**Ring that holds a stator core inside an alternator's shell**

The laminated core of a 2,000 kVA alternator is pressed into three rings welded inside a steel shell. Two of them are this part; the third also has an end stop. All diameters are about the shaft's axis.

- Shell: 986 mm inside. The ring is welded into it.
- Core: 900 mm outside and 800 long, about 1.7 t. It must be gripped with 0.08 mm of interference on the diameter.
- Position: the rings stand at 390 pitch. The outermost grips only the last 30 mm of the core.
- Cooling: air flows lengthwise between core and shell and needs at least 0.085 m² past each ring.
- Torque: 11,080 N m passes from the core to the shell through all three rings. Stitch welds at the end rings cover a short circuit.
- Warm, dry air. 120 a year.

Grip and airflow compete for the same 43 mm between core and shell. A full ring would shut the air off, so this one touches the core on eight lands only, each 50 mm wide, joined by an 8 mm rim that is welded to the shell. The lands block 8 x 50 x 35 mm = 0.014 m² of the 0.103 m² inside the rim, and 0.089 m² stays open.

The torque is a light load for them: 11,080 / 0.45 = 24.6 kN at the core's surface, shared by 24 lands, is about 1 kN each. Corners of 6 mm radius ease the step from land to rim.

The ring is cut from 40 mm S235 plate, which welds readily to the shell. At 120 a year a casting pattern would gain nothing.

The lands are bored to 899.92 mm only after the frame has been welded and stress relieved. Welding distorts a ring of this size by more than the 0.08 mm of grip, and a ring cut to the finished size would leave nothing to bore. So the plate is cut to 894 mm across the lands, which leaves 3 mm on each, and the model shows the ring as cut. The ring with the end stop is bored in line with these two, and its designer is asked for the same 3 mm on its lands.

The model, in build123d:

```python
"""Core ring."""

from build123d import *

CUT = Mode.SUBTRACT
CAST_FILLET = 6
CORE_D = 900
SHELL_D = 1010
SHELL_THICK = 12
CORE_RING_THICK = 40
CORE_RIM = 8
CORE_LANDS = 8
LAND_WIDE = 50
BORING_STOCK = 3  # on each land: they are bored to 899.92 across once the frame is welded and stress relieved


def across(x):
    """The plane at x; a sketch on it has y and z, and it looks toward +x."""
    return Plane.YZ.offset(x)


def turned(plane, profile, at=(0, 0), mode=Mode.ADD):
    """Revolves points (radius, height above the plane) about the plane's normal through at; a third number rounds that corner."""
    centre = plane.from_local_coords(tuple(at))
    with BuildSketch(Plane(centre, plane.x_dir, -plane.y_dir)) as sketch:
        Polygon(*[point[:2] for point in profile], align=None)
        for point in profile:
            if point[2:]:
                fillet(sketch.vertices().sort_by_distance((*point[:2], 0))[0], point[2])
    revolve(sketch.sketch, Axis(centre, plane.z_dir), mode=mode)


def eased(profile, size=1):
    """An anticlockwise turned profile with its square outside corners chamfered."""
    points, result = [Vector(point) for point in profile], []
    for before, corner, after in zip(points[-1:] + points, points, points[1:] + points):
        into, onward = (corner - before).normalized(), (after - corner).normalized()
        roomy = min((corner - before).length, (after - corner).length) > 2 * size
        result += [corner - into * size, corner + onward * size] if corner.X and roomy and into.cross(onward).Z > 0.99 else [corner]
    return [(point.X, point.Y) for point in result]


def round_x(outside, bore, length, edge=0):
    profile = [(bore / 2, 0), (outside / 2, 0), (outside / 2, length), (bore / 2, length)]
    with BuildPart() as part:
        turned(across(0), eased(profile, edge) if edge else profile)
    return part.part


def core_airways():
    with BuildSketch(across(0)) as sketch:
        Circle(SHELL_D / 2 - SHELL_THICK - CORE_RIM)
        with PolarLocations(CORE_D / 2, CORE_LANDS, 180 / CORE_LANDS):
            Rectangle(SHELL_D - CORE_D, LAND_WIDE, mode=CUT)
        fillet([corner for corner in sketch.vertices() if Vector(corner).length > CORE_D / 2], CAST_FILLET)
    return sketch.sketch


stop = 0

outside = SHELL_D - 2 * SHELL_THICK
with BuildPart() as part:
    add(round_x(outside, CORE_D - 2 * BORING_STOCK, CORE_RING_THICK))
    if stop:
        with Locations((CORE_RING_THICK - stop, 0, 0)):
            add(round_x(CORE_D + stop, CORE_D - 2 * stop, stop))
    extrude(core_airways(), CORE_RING_THICK, mode=CUT)

result = part.part
```
